A chair's swivel is locked by two spring arms that squeeze its round centre post between friction shoes; design the arm. Datum: the shoe's centre line, square to the post.

- The shoe's crowned back touches the arm's inner face, 16 mm from the post's axis.
- An M5 tie screw holds the arm 18 mm behind the datum.
- A domed button, 10 mm across with a 5.03 mm stem, is pressed in 16 mm ahead of it.
- To lock, a steel bar slides over the button and pushes it 0.5 mm toward the post. The bar's near face runs 19.5 mm from the post's axis.
- The arm lies in a groove 18.3 mm high, whose floor is 14.5 mm from that axis.

The shoe needs about 2 kN. The chair is locked many times a day. Yearly need: 4,000.

The arm is a lever over the shoe. For 2 kN there, the button must take 2,000 × 18/34 = 1,060 N, and the moment at the shoe is 1,060 × 16 = 17 Nm.

In a strip 18 mm wide and 3 mm thick that is about 630 MPa, which spring steel can take again and again. At 2 mm it would be about 1,400 MPa. More than 3.5 mm would foul the bar; 3 mm leaves it 0.5 mm. Under this load the leaf bends roughly 0.4 mm, and the rest of the push goes into the screw and shoe.

The width fills the groove with 0.3 mm of play, so the leaf can't turn. Ahead of the shoe it narrows to 10 mm round the button, as the moment falls. The tie-screw hole is 5.5 mm. The leaf is flat, so it is cut by laser from one sheet, with the button's hole reamed for the press fit. Tumbling takes off the sharp edges, where cracks would start.

CAD program (OpenSCAD, mm):

```openscad
// Brake leaf.

$fn = 96;

BRAKE_SCREW_AT = -18;
BRAKE_HOLE = 5.5;
LEAF_T = 3;
LEAF_W = 18;
LEAF_TAIL = 25;
LEAF_CORNER = 2;
BUTTON_AT = 16;
BUTTON_D = 10;
BUTTON_STEM_D = 5;

eps = 0.01;

module leaf_outline() {
    // Leaf with rounded tail corners, tapering towards the button
    hull() {
        for (side = [-1, 1])
            translate([-LEAF_TAIL + LEAF_CORNER, side * (LEAF_W / 2 - LEAF_CORNER)])
                circle(r = LEAF_CORNER);
        polygon([
            [0, -LEAF_W / 2],
            [BUTTON_AT, -BUTTON_D / 2],
            [BUTTON_AT, BUTTON_D / 2],
            [0, LEAF_W / 2]
        ]);
    }

    // Round end under the button
    translate([BUTTON_AT, 0])
        circle(d = BUTTON_D);
}

difference() {
    linear_extrude(height = LEAF_T)
        leaf_outline();

    for (hole = [[BRAKE_SCREW_AT, BRAKE_HOLE], [BUTTON_AT, BUTTON_STEM_D]])
        translate([hole[0], 0, -eps])
            cylinder(d = hole[1], h = LEAF_T + 2 * eps);
}
```
